Four of these hold one 3 mm tray above another in a small robot, and two more carry a 1.6 mm thick receiver board above the upper tray. An M4 x 14 screw enters each end along the axis, through the tray or the board, so it reaches 11 or 12.4 mm into the piece. Sockets on the lower tray stand 17.8 mm high, and folded cables need about 10 mm above them; the gap may not exceed 35 mm. The nearest circuit board corner is 4.4 mm from the axis. A hand pressing on the upper tray can put 60 N on one piece. Beginners assemble the robot indoors and take it apart many times. With six in each kit, 120,000 are needed a year.

Sockets and cables need 28 mm and the ceiling is 35 mm, so I make the post 30 mm long. It is a plain round pillar, 7 mm across, which leaves 0.9 mm to the board corner and 1.5 mm of wall outside the thread.

At 120,000 a year I mould it in PA6, which is tough enough for threads that are used again and again and cannot short the circuit boards. It lies in the mould with a core from each end, and the two cores form the 3.3 mm bore.

M4 threads are then tapped 14 mm deep from both ends. That takes the deepest screw, at 12.4 mm, and leaves 2 mm untapped in the middle. A 60 N press on the 25.9 mm² section is only 2.3 MPa.

The model, in FreeCAD:

```python
"""Post."""

import FreeCAD as App
import Part
from FreeCAD import Vector

M4, M4_CORE = 4, 3.3
POST_D, POST_L, POST_THREAD = 7, 30, 14


def post_blank():
    post = Part.makeCylinder(POST_D / 2, POST_L)
    return post.cut(Part.makeCylinder(M4_CORE / 2, POST_L))


post = post_blank()
for z in (0, POST_L - POST_THREAD):
    post = post.cut(Part.makeCylinder(M4 / 2, POST_THREAD, Vector(0, 0, z)))

result = post
Part.show(result)
```
